This beam carries the wheels of a slope mower's right track. From the track's middle, x runs toward the hull, y back and z up from the ground, in mm.
- Hull pads, 120 x 50, meet the face x = 65 at y 290 and 660, z 153.
- 20 mm roller axles cross at y 322, 588 and 862, z 85, under 37 mm washers. Wheel stacks need 120 between their supports, centred on x = 0.
- The idler axle (y 10, z 120) and a bolt 75 behind it slide back 70. The idler's radius is 90.
- M10 post bolts: y 232, 453, 735, z 88.
- A gearbox pedestal stands on z = 190, x 37 to 43, y 431 to 690.
- Tension nuts at y 504 to 526, z 132 need a spanner from outside.
- M5 cover screws: top (x, y) 20, -6, -32 at 450 and 19 at 570; outer side y 475, 572, z 133.
- Track lugs reach z = 50.
- One roller may carry 2,450 N from the ground, and the track pulls with up to 2.9 kN. Soil and rain; 300 a year.

One 5 mm S235 sheet, laser-cut and folded into a channel, gives both walls and the roof. It stays open downward, so soil drops out.

The idler stresses the beam most. It runs as low as the rollers, so it can take the same load, and its axle presses on the strips of wall above its slot. They are 49.5 mm high, and the slot's round end begins 155 mm behind the axle. Even if the track's whole pull acted upward too, that is 5,350 x 155 / 4,080 mm³ = 203 MPa, counting these two strips alone; S235 yields at 235 MPa. The track climbs from the idler at only 26°, so about 140 MPa is nearer the truth.

The rear roller's load acts 142 mm behind the last pad's edge. There the same 5,350 N give 5,350 x 142 / 23,200 mm³ = 33 MPa, counting the walls alone.

The roof runs only from y 211 to 735, so the idler can draw back under no roof. Its axle and bolt share one 21 mm slot that is open at the nose and ends at y 175, which leaves 80 mm of travel. The lower edge lies at z 72 and dips to about 62 round the rollers, so that their washers bear fully. It still clears the lugs by 12 mm.

A window through roof and outer wall, 40 mm long, lets a spanner swing on the tension nuts. Six tapped holes round it take the cover.

CAD program (CadQuery, mm):

```python
"""Track beam right."""

import cadquery as cq

EDGE_BREAK = 0.2  # brushed onto the cut edges of the large sheet pieces that a hand meets
CLEAR = {3: 3.4, 4: 4.5, 5: 5.5, 6: 6.6, 8: 9, 10: 11, 12: 13.5, 20: 21}  # clearance holes
IDLER = (10, 120)
ROLLERS = [(322, 85), (588, 85), (862, 85)]
AXLE_D = 20
BEAM_W, BEAM_T, BEAM_TOP, BEAM_BOTTOM = 130, 5, 190, 72
BEAM_NOSE, BEAM_ROOF = -10, (211, 735)
POSTS = [(232, 88), (453, 88), (735, 88)]
SPANNER_WINDOW = ((-22, BEAM_W), (484, 524), (126, BEAM_TOP))  # x, y and z; the tension nuts lie here, under the cover
BEAM_COVER_TOP, BEAM_COVER_SIDE = [(-20, 450), (6, 450), (32, 450), (-19, 570)], [(475, 133), (572, 133)]


def block(x, y, z):
    return cq.Workplane("XY").box(x[1] - x[0], y[1] - y[0], z[1] - z[0], centered=False).translate((x[0], y[0], z[0]))


def break_flange_edges(body, thickness, size):
    """Chamfers the cut edges of a folded sheet: a wedge is swept along each edge, and runs out in the reliefs of the bends."""
    solid = body.val()

    def is_cut(face):
        return face.Area() < 0.6 * thickness * sum(edge.Length() for edge in face.Edges())

    wedges = []
    for edge in solid.Edges():
        if len(edge.Vertices()) < 2:  # round holes stay sharp
            continue
        faces = edge.ancestors(solid, "Face").Faces()
        walls = [face for face in faces if is_cut(face)]
        sheets = [face for face in faces if not is_cut(face)]
        if len(walls) != 1 or len(sheets) != 1:
            continue
        start, end = edge.startPoint(), edge.endPoint()
        up, out = sheets[0].normalAt(start), walls[0].normalAt(start)
        wedge = cq.Wire.makePolygon([start + way * size for way in (up - out * 2, out - up * 2, up + out)], close=True)
        if edge.geomType() == "LINE":
            path = cq.Edge.makeLine(start, end)
        else:
            path = cq.Edge.makeThreePointArc(start, edge.positionAt(0.5), end)
        wedges.append(cq.Solid.sweep(wedge, [], path))
    return cq.Workplane(obj=solid.cut(*wedges).clean())


def make_track_beam_left(edge_break=EDGE_BREAK):
    """A channel that is open downward; x = 0 is the track's middle. This is the left beam, whose x runs away from the hull; the right one is its mirror image."""
    half, (roof_front, roof_back) = BEAM_W / 2, BEAM_ROOF
    slot = AXLE_D + 1
    fold = BEAM_TOP - 2 * BEAM_T  # the bends begin here; beyond the roof the walls end here

    # side view as (y, z[, corner radius])
    wall = [(roof_front, BEAM_TOP + 10), (roof_back, BEAM_TOP + 10), (roof_back, fold),
            (roof_back + 22, fold), (830, 158, 40), (884, 118, 30), (884, 62, 20), (830, 62, 20), (810, BEAM_BOTTOM, 20),
            *((y + reach, z, 20) for y, _ in ROLLERS[1::-1] for reach, z in ((36, BEAM_BOTTOM), (15, 63), (-15, 63), (-36, BEAM_BOTTOM))),
            (BEAM_NOSE, BEAM_BOTTOM, 5), (BEAM_NOSE, 166, 5),
            (40 - (BEAM_TOP - fold) * (40 - BEAM_NOSE) / (BEAM_TOP - 166), fold), (roof_front, fold)]
    side = (
        cq.Workplane("YZ", origin=(-BEAM_W, 0, 0))
        .polyline([corner[:2] for corner in wall]).close()
        .extrude(2 * BEAM_W)
    )
    for radius in (40, 30, 20, 5):
        corners = [corner[:2] for corner in wall if corner[2:] == (radius,)]
        side = (
            side.edges("|X")
            .filter(lambda e: (round(e.Center().y, 3), round(e.Center().z, 3)) in corners)
            .fillet(radius)
        )

    # bent channel, trimmed to the side view
    inside = (
        cq.Workplane("XZ", origin=(0, 950, 0))
        .center(0, (BEAM_TOP - BEAM_T) / 2)
        .rect(BEAM_W - 2 * BEAM_T, BEAM_TOP - BEAM_T)
        .extrude(1050)
        .edges("|Y and >Z").fillet(BEAM_T)
    )
    beam = (
        cq.Workplane("XZ", origin=(0, 900, 0))
        .center(0, BEAM_TOP / 2)
        .rect(BEAM_W, BEAM_TOP)
        .extrude(950)
        .edges("|Y and >Z").fillet(2 * BEAM_T)
        .cut(inside)
        .intersect(side)
    )

    axles = (
        cq.Workplane("YZ", origin=(-BEAM_W, 0, 0))
        .pushPoints([((BEAM_NOSE + 160) / 2, IDLER[1])]).slot2D(200, slot)
        .pushPoints(ROLLERS).circle(slot / 2)
        .pushPoints(POSTS).circle(CLEAR[10] / 2)
        .extrude(2 * BEAM_W)
    )
    window = block(*SPANNER_WINDOW).edges("|X and <Z").fillet(5)
    cover_top = cq.Workplane("XY", origin=(0, 0, BEAM_TOP - 10)).pushPoints(BEAM_COVER_TOP).circle(5 / 2).extrude(20)
    cover_side = cq.Workplane("YZ", origin=(half - 10, 0, 0)).pushPoints(BEAM_COVER_SIDE).circle(5 / 2).extrude(20)
    beam = beam.cut(axles).cut(window).cut(cover_top).cut(cover_side)

    return break_flange_edges(beam, BEAM_T, edge_break)


result = make_track_beam_left(EDGE_BREAK).mirror("YZ")
```
